Technicians change a patrol robot's battery and electronics through an opening in its plastic side. I need the lid, 100 a year.

Heights are from the floor, lengths from the midpoint between the axles. The opening is 500 wide, with its top at 452 and 10 mm corners. Below, it runs out into two wheel arches of 165 radius, centred 290 to each side at height 135, and the body ends at 167. A frame behind the upper part has M4 threads at 240 to each side, at heights 320 and 442, and at 80 to each side, at 442. Its rubber seal, when squeezed, lies 3.8 below the body's outer face. Lower down there is no frame, but on the middle line a steel bracket reaches up to 174, with its tip 5 inside that face. On the middle line the lid carries a camera with a 24 mm barrel at 413 and, at 205, a distance probe on a wedge that tilts it up by 10°. The probe's 10 mm stub ends inside the wedge, and its 4 mm lead goes on through the lid. It stands in sun and rain, and trolleys brush past.

The lid comes off often and must stay flat on its seal, so I make it from one flat sheet: 3 mm aluminium 5052, laser cut and painted. Square laser-cut edges would cut the hands that lift it off, so the outline gets a 0.4 chamfer on both faces before painting. Over 40 K the 500 mm opening in the plastic changes by about 1.6 mm and the aluminium lid by less than 0.5, so a 1.5 gap at the sides and top is enough.

The outline is 497 wide and reaches from 167 to 450.5, with the two wheel arches cut out at the body's own radius. Between the arches a tongue about 256 wide is left at the bottom. It hangs free below the lowest screws, and 3 mm sheet isn't stiff there: 100 N on its lower edge, 153 below them, would bend even a strip 497 wide, clamped at their height, by 100 × 153³ / (3 × 70 000 × 1118) = 1.5 mm, and the lid is held only at its sides. I accept that, because the steel bracket stands 1.2 behind the middle of that edge and stops it. On the squeezed seal the face lies 0.8 below the body's, so a trolley doesn't catch its edge. Six 4.5 holes take the M4 screws. The camera gets a 24.5 hole and the probe's lead a 14 hole, wide enough for it to pass at a slant.

The part in FreeCAD (millimetres):

```python
"""Service panel, drawn lying flat: its back lies on z = 0, and y is the height above the floor."""

import FreeCAD as App
import Part
from FreeCAD import Vector

CLEAR = {3: 3.4, 4: 4.5, 5: 5.5, 6: 6.6, 8: 9}  # clearance holes by thread
AXLE_Y = 290
TYRE_R = 135
SHELL_Z = 167
ARCH_R = 165
CAMERA_D = 24
SIDE_CAMERA_Z = 413
PROBE_BOSS = 10
SIDE_PROBE_Z = 205
EDGE_BREAK = 0.4  # the chamfer round the outline, where hands hold the lid
PANEL_HALF, PANEL_TOP, PANEL_R, PANEL_T, PANEL_GAP = 250, 452, 10, 3, 1.5  # the opening's half width, top and corner radius; the lid's thickness and the gap round it
PANEL_SCREWS = [(s * y, z) for s in (-1, 1) for y, z in ((240, 320), (240, 442), (80, 442))]
SIDES = (-1, 1)


def drill(shape, points, diameter, depth):
    """Holes in the shape, from z = 0 upward."""
    return shape.cut([Part.makeCylinder(diameter / 2, depth, Vector(x, y, 0)) for x, y in points])


half = PANEL_HALF - PANEL_GAP
top = PANEL_TOP - PANEL_GAP

panel = Part.makeBox(2 * half, top - SHELL_Z, PANEL_T, Vector(-half, SHELL_Z, 0))
corners = [e for e in panel.Edges if abs(e.CenterOfMass.z - PANEL_T / 2) < 0.01 and abs(e.CenterOfMass.y - top) < 0.01]
panel = panel.makeFillet(max(PANEL_R - PANEL_GAP, 3), corners)
panel = drill(panel, [(s * AXLE_Y, TYRE_R) for s in SIDES], 2 * ARCH_R, PANEL_T)
panel = panel.makeChamfer(EDGE_BREAK, [e for e in panel.Edges if abs(e.CenterOfMass.z - PANEL_T / 2) > 1])  # on both faces, before the holes are there
panel = drill(panel, PANEL_SCREWS, CLEAR[4], PANEL_T)
panel = drill(panel, [(0, SIDE_CAMERA_Z)], CAMERA_D + 0.5, PANEL_T)
panel = drill(panel, [(0, SIDE_PROBE_Z)], PROBE_BOSS + 4, PANEL_T)

result = panel
Part.show(result)
```
